A robot's mast carries a shelf and a screen, and must come off the frame for repair. This is its base plate. Datum: floor under the drive axle's middle, y to the rear.

- It stands on a steel seat at z = 289, which has six M8 threads at x = ±72, y = -286, -254 and -222.
- Frame rails on both sides have their inner faces at x = ±87.
- The deck plate lies across its rear part at z = 297, so nothing may stand higher there.
- Two upright steel tubes, 20 x 40 mm with 1.5 mm walls, stand on top, centred at x = ±45, y = -271.5. Leads run down through them and through the seat.
- Tipping moment towards the rear: 160 N m, from the shelf's edge load and a push on the screen.
- 100 a year.

Between seat and deck there are 8 mm, and I use them all. The plate is laser-cut from 8 mm S235, which welds readily to the tubes.

The deck must lie flat, so the bolts are countersunk. An M8 head needs a sink 18 mm across and 4.5 mm deep, which leaves 3.5 mm of straight hole beneath. In a 5 mm plate almost nothing would remain.

Tipping about the rear edge at y = -206, the front pair of bolts pulls hardest: 160 N m shared by the three rows gives about 0.7 kN a bolt, which is little for M8.

The plate is 170 mm wide, so it drops between the rails with 2 mm a side. Two windows of 17 x 37 mm match the tubes' bores, and the leads pass without meeting a ledge.

CAD program (FreeCAD, mm):

```python
"""Mast foot. Its upper face is drawn at z = 0, which is z = 297 above the floor; x and y are the robot's."""

import FreeCAD as App
import Part
from FreeCAD import Vector

MAST_BACK = -250
MAST_SKIN = 1.5
SPINE = (20, 40)
SPINE_X = 45
TROUGH_X = 81
TUBE_WALL = 1.5
TOWER_T = 6
TOWER_X = TROUGH_X + TOWER_T
SEAT_T, SEAT_Y = 8, (-302, -206)
FOOT_BOLTS = [(x, y) for x in (-72, 72) for y in (-286, -254, -222)]
CLEAR = {3: 3.4, 4: 4.5, 5: 5.5, 6: 6.6, 8: 9}
SINK = {4: 9, 5: 11.2, 6: 13.5, 8: 18}  # for ISO 10642 heads
SIDES = (1, -1)
DOWN = Vector(0, 0, -1)


def bore(shape, places, d, depth, sink=0):
    """Holes down -z from each place; sink: across a 90 degree countersink."""
    for x, y in places:
        place = Vector(x, y, 0)
        shape = shape.cut(Part.makeCylinder(d / 2, depth, place, DOWN))
        if sink:
            shape = shape.cut(Part.makeCone(sink / 2, d / 2, (sink - d) / 2, place, DOWN))
    return shape


FLANGE_Y = MAST_BACK - MAST_SKIN  # the rear face of the two upright tubes
TUBE_R = 3
SPINE_Y = FLANGE_Y - SPINE[1] / 2
SPINE_WAY = [across - 2 * TUBE_WALL for across in SPINE]


def rounded_block(x, y, width, length, radius):
    """A block centred on x, y, from z = -SEAT_T up to 0, with its upright edges rounded."""
    block = Part.makeBox(width, length, SEAT_T, Vector(x - width / 2, y - length / 2, -SEAT_T))
    upright = [e for e in block.Edges if e.BoundBox.ZLength > SEAT_T / 2]
    return block.makeFillet(radius, upright)


def seat_plate(half):
    plate = rounded_block(0, sum(SEAT_Y) / 2, 2 * half, SEAT_Y[1] - SEAT_Y[0], 4)
    for s in SIDES:
        plate = plate.cut(rounded_block(s * SPINE_X, SPINE_Y, *SPINE_WAY, TUBE_R - TUBE_WALL))
    return plate


foot = seat_plate(TOWER_X - 2)
foot = bore(foot, FOOT_BOLTS, CLEAR[8], SEAT_T, SINK[8])

result = foot
Part.show(result)
```
